Design the piece that joins a drone's tubular boom to its folding hinge. Datum: the upright hinge pin's axis, at the boom's mid-height; "out" is toward the rotor.

- Pin 5 mm. Two flanged bushes, 7 mm outside and 9 mm deep, go in from above and below. Each collar and its spring, 12.5 mm across, take 3.8 mm between this piece and the hinge's ears, which are 33.6 mm apart.
- Boom: 29 mm tube, its axis 21 mm beside the pin, its end 15 mm out.
- A cable liner sits inboard of the tube: body 28 mm, flange 29 x 1.5 mm against the tube's end.
- Open, the piece stops against a flat face 9 mm inboard of the pin. It folds 130 degrees.
- A 4 mm catch stud crosses tube and root 39 mm out, on the flank away from the pin, leaning 8 degrees. It is pulled inboard with 86 N.
- Rotor thrust: 33 N, 304 mm out.
- 600 a year, outdoors.

Thrust puts 10 N·m on the hinge through a short, hollow piece, so I mill it from aluminium 7075-T6, in four set-ups: from above, from below, from the outer end, and tilted 8 degrees for the stud's hole. It is then anodised black, as bare 7075 corrodes outdoors.

The inner half is a block, 34 mm wide and 33 mm high, which passes between the ears with 0.3 mm each side. Its flat back is the hard stop. From 25 mm out it flares down to a 32 mm round sleeve with a 1.4 mm wall, enough round a bonded tube.

The tube sits 35 mm deep in a 29.2 mm bore, which leaves 0.1 mm all round for adhesive. The bore runs 1.5 mm deeper, so the liner's flange is trapped between its floor and the tube. Behind it the bore narrows to 28 mm for the liner's body.

The knuckle is cut back to 26 mm high, which leaves room for collars and springs, and its end is rounded about the pin to swing freely. The stud's hole is reamed to 3.97 mm for a press fit.

The part in CadQuery (millimetres):

```python
"""Boom root. The origin is on the boom's axis, abreast of the hinge pin, which stands at y = 21; x points out, z up."""

import math

import cadquery as cq

SIDES = (-1, 1)
PIN_Y = 21
STOP_X = -9
ROOT_HALF_W, ROOT_HALF_H, ROOT_BLOCK, ROOT_END, SLEEVE_D, FLARE = 17, 16.5, 25, 50, 32, 8
KNUCKLE_R, KNUCKLE_HALF, BUSH_D, ROOT_BORE = 6, 13, 7, 28
LINER_WALL = 1.5
STUD_X, STUD_D, STUD_LEAN, PIN_PRESS = 39, 4, 8, 0.03  # the stud leans like a hook, so its pull shuts the latch
BOOM_D = 29
BOOM_START = 15
GLUE_GAP = 0.1
SEAT_FLOOR = BOOM_START - LINER_WALL

lean = math.radians(STUD_LEAN)
STUD_AXIS = cq.Plane(
    origin=(STUD_X, -ROOT_HALF_W - 1.5, 0),
    xDir=(0, 0, 1),
    normal=(-math.sin(lean), math.cos(lean), 0),
)

w, h, k, r = ROOT_HALF_W, ROOT_HALF_H, KNUCKLE_R, SLEEVE_D / 2

# Block, turned down to a sleeve with a flared foot
root = (
    cq.Workplane("YZ", origin=(9, 0, 0))
    .rect(2 * w, 2 * h)
    .extrude(ROOT_END - 9)
    .edges("|X")
    .fillet(6)
)
turning = (
    cq.Workplane("XY")
    .moveTo(ROOT_END, r)
    .lineTo(ROOT_BLOCK + FLARE, r)
    .tangentArcPoint((ROOT_BLOCK, r + FLARE), relative=False)
    .lineTo(ROOT_BLOCK, 40)
    .lineTo(ROOT_END, 40)
    .close()
    .revolve(360, (0, 0, 0), (1, 0, 0))
)
root = root.cut(turning)

# Stop end with the hinge knuckle
knuckle = (
    cq.Workplane("XY")
    .polyline([(STOP_X, -w), (9, -w), (9, w), (k, w), (k, PIN_Y + k), (-k, PIN_Y + k), (-k, w), (STOP_X, w)])
    .close()
    .extrude(h, both=True)
)
knuckle = knuckle.edges("|Z").edges(">Y").fillet(k - 0.1)
knuckle = (
    knuckle.edges("|Z")
    .edges(cq.selectors.BoxSelector((-k - 0.5, w - 0.5, -1), (k + 0.5, w + 0.5, 1)))
    .fillet(2.6)
)
knuckle = knuckle.edges("|Z").edges("<X").edges("<Y").fillet(1)
root = root.union(knuckle)

# Hinge: room beyond both ends of the knuckle, and the bush's bore
for s in SIDES:
    root = root.cut(
        cq.Workplane("XY", origin=(0, PIN_Y, s * KNUCKLE_HALF)).circle(k + 1).extrude(s * (h - KNUCKLE_HALF))
    )
root = root.cut(cq.Workplane("XY", origin=(0, PIN_Y, 0)).circle(BUSH_D / 2).extrude(h, both=True))

# Bore and boom seat
root = root.cut(cq.Workplane("YZ", origin=(STOP_X, 0, 0)).circle(ROOT_BORE / 2).extrude(SEAT_FLOOR - STOP_X))
root = root.cut(
    cq.Workplane("YZ", origin=(SEAT_FLOOR, 0, 0)).circle(BOOM_D / 2 + GLUE_GAP).extrude(ROOT_END - SEAT_FLOOR)
)

# Stud hole
root = root.cut(cq.Workplane(STUD_AXIS).circle((STUD_D - PIN_PRESS) / 2).extrude(40))

# Lead-in at the mouth of the seat
root = root.faces(">X").edges(cq.selectors.RadiusNthSelector(0)).chamfer(0.3)

result = root
```
